Two swinging arms, one on each side of a driverless carrier, hold its wheels. They turn on a common axis across the frame. Design what they turn on. Distances are from the vehicle's centre plane, the same on both sides.

- The frame has a boss from 184 to 211 mm, bored to 25.2 mm, with an M6 set screw from below at 191 mm.
- Each arm's hub has two sintered bushes. With their flanges they fill 212.5 to 232.5 mm and 245.5 to 265.5 mm, and their bore is about 24.96 mm once pressed in.
- A 6 mm thick cap, held by an M10 x 20 screw, keeps each arm on; it must leave the hub a little end play.
- The arms swing at most 3.5 degrees each way.
- Worst load is 2.4 kN, pushing up on one arm's castor, whose wheel can swivel in to 130 mm.
- The grinding machine takes 600 mm.
- 400 a year, for dry indoor use.

One shaft right across the vehicle lines up both arms and lets each side's bending run through to the far boss. Two short stubs would each rely on 27 mm of boss.

The castor pushes 92.5 mm inside the middle of the inner bush, where the shaft bends most: 2.4 kN x 92.5 mm = 222 N m. On a 24.92 mm shaft that is 146 MPa, less than half of C45's yield.

The diameter is ground to 24.92, which leaves about 0.04 mm of play in the bushes. It also slides through the 25.2 mm bosses, where the set screws take up the slack by pushing it against the top of each bore.

The length is 531.6 mm, so each end stands 0.3 mm past the outer bush flange. The cap seats on the shaft, not on the bush, and the arm stays free.

Each end has an M10 thread 20 mm deep; the cap screw uses 14. The bar is sawn, tapped in a jig and then ground. Chamfers of 0.5 mm lead it into bosses and bushes.

The part in build123d (millimetres):

```python
"""Pivot shaft."""

from build123d import *

PIVOT_D = 25
PIVOT_FIT = 0.08
EDGE = 0.5
ARM_X = 220
HUB_L = 46
HUB_COLLAR_L = 4
HUB_X = ARM_X - HUB_COLLAR_L
BUSH_FLANGE_T = 3.5
END_PLAY = 0.3
SHAFT_L = 2 * (HUB_X + HUB_L + BUSH_FLANGE_T + END_PLAY)
SHAFT_THREAD = 20  # M10 in each end
PITCH = {3: 0.5, 4: 0.7, 5: 0.8, 6: 1, 8: 1.25, 10: 1.5}


def tapped_hole(size, depth):
    """What drill and tap take out below z = 0: thread, three pitches of core hole, and the drill's point."""
    core, floor = (size - PITCH[size]) / 2, depth + 3 * PITCH[size]
    with BuildPart() as hole:
        with BuildSketch(Plane.XZ):
            Polygon((0, 0), (0, -floor - 0.6 * core), (core, -floor), (core, -depth), (size / 2, -depth), (size / 2, 0), align=None)
        revolve(axis=Axis.Z)
    return hole.part


with BuildPart() as shaft:
    Cylinder((PIVOT_D - PIVOT_FIT) / 2, SHAFT_L)
    chamfer(shaft.edges().filter_by(GeomType.CIRCLE), EDGE)
    with Locations(Pos(0, 0, SHAFT_L / 2), Location((0, 0, -SHAFT_L / 2), (180, 0, 0))):
        add(tapped_hole(10, SHAFT_THREAD), mode=Mode.SUBTRACT)

result = shaft.part
```
